In a steered drive unit, a gearcase holds one end of a motor that lies across the wheel; this piece ties the motor's free end to the fork plate above and guards it. Taking the motor axis as datum, the fork plate's underside is 48.9 mm up and has two countersunk M5 holes, 30 mm to each side. The motor's end face is 94 mm across, with four M5 threads on an 80 mm circle at 0, 90, 180 and 270 degrees. A 64 mm brake cover projects through the middle. The wheel load presses the motor's end upward with 1.1 kN, which rises to 3.4 kN when the wheel skids sideways. Build rate: 30 a year, for indoor floors.

The force runs straight up from the motor's end face to the fork plate, so a flat plate does the work. It is laser-cut from S235, tumbled, drilled in a jig and powder-coated.

The thickness, 12 mm, comes from the top edge: two M5 threads enter it endwise and keep 3.5 mm of steel on each side. The outline is 110 mm wide, with a half-round lower end of 55 mm radius that covers the 94 mm motor face. A 67 mm hole passes the brake cover with 1.5 mm all round. Beside that hole, less the screw holes, 2 x 15.7 x 12 = 377 mm² remain, so 3.4 kN gives only 9 MPa.

The four motor holes are 5.8 mm, not a close fit. The cheek can be drawn tight against the fork plate before its motor screws are locked.

The part in build123d (millimetres):

```python
"""Fork cheek. The fork's near leg: it steadies the motor's free end and guards it. The gearcase is the far leg."""

from math import cos, radians, sin
from build123d import *

FORK_UNDER = 262
CHEEK_T = 12
CHEEK_HALF = 55
CHEEK_HOLE = 67
WHEEL_D = 150
FIRST_MODULE = 1
MODULE = 1.5
PINION_TEETH = 18
FIRST_TEETH = 60
GEAR_TEETH = 54
TRAIN_ANGLE = 110
STAGE = MODULE * (PINION_TEETH + GEAR_TEETH) / 2
TRAIN = 2 * STAGE + FIRST_MODULE * (PINION_TEETH + FIRST_TEETH) / 2
CASE_TOP = FORK_UNDER - WHEEL_D / 2
CHEEK_SCREW_R = 40
CHEEK_SCREW_HOLE = 5.8
CHEEK_TOP_X = 30
PITCH = {3: 0.5, 4: 0.7, 5: 0.8, 6: 1, 8: 1.25, 10: 1.5, 12: 1.75}


def polar(radius, angle, centre=(0, 0)):
    return (centre[0] + radius * cos(radians(angle)), centre[1] + radius * sin(radians(angle)))


def circle_of(radius, count, first=0, centre=(0, 0)):
    return [polar(radius, first + 360 * k / count, centre) for k in range(count)]


def on_train(along, across=0):
    return polar(across, TRAIN_ANGLE + 90, polar(along, TRAIN_ANGLE))


MOTOR_AT = on_train(TRAIN)
CHEEK_SCREWS = circle_of(CHEEK_SCREW_R, 4)


def chamfered(section):
    """The corners of a half section, its chamfers worked in."""
    points = []
    for k, (r, z, *size) in enumerate(section):
        corner = Vector(r, z)
        ends = [Vector(*section[j % len(section)][:2]) for j in (k - 1, k + 1)]
        points += [tuple(corner + (end - corner).normalized() * size[0])[:2] for end in ends] if size else [(r, z)]
    return points


def half_section(section):
    return Face(Wire.make_polygon([(r, 0, z) for r, z in chamfered(section)]))


def tapped(size, depth):
    """Cutter for a blind tapped hole below z = 0: the thread, and three pitches of core hole under it."""
    core, floor = (size - PITCH[size]) / 2, -depth - 3 * PITCH[size]
    return Solid.revolve(half_section([(0, 0), (0, floor), (core, floor), (core, -depth), (size / 2, -depth), (size / 2, 0)]), 360, Axis.Z)


def cheek_outline():
    top = CASE_TOP - MOTOR_AT[1]
    with BuildSketch() as outline:
        with BuildLine():
            Polyline((CHEEK_HALF, 0), (CHEEK_HALF, top), (-CHEEK_HALF, top), (-CHEEK_HALF, 0))
            CenterArc((0, 0), CHEEK_HALF, 180, 180)
        make_face()
        Circle(CHEEK_HOLE / 2, mode=Mode.SUBTRACT)
    return outline.sketch


with BuildPart() as cheek:
    extrude(cheek_outline(), amount=CHEEK_T, dir=(0, 0, 1))
    with Locations(*CHEEK_SCREWS):
        Hole(CHEEK_SCREW_HOLE / 2)
    with Locations(*[Location((s * CHEEK_TOP_X, CASE_TOP - MOTOR_AT[1], CHEEK_T / 2), (-90, 0, 0)) for s in (-1, 1)]):
        add(tapped(5, 12), mode=Mode.SUBTRACT)

result = cheek.part
```
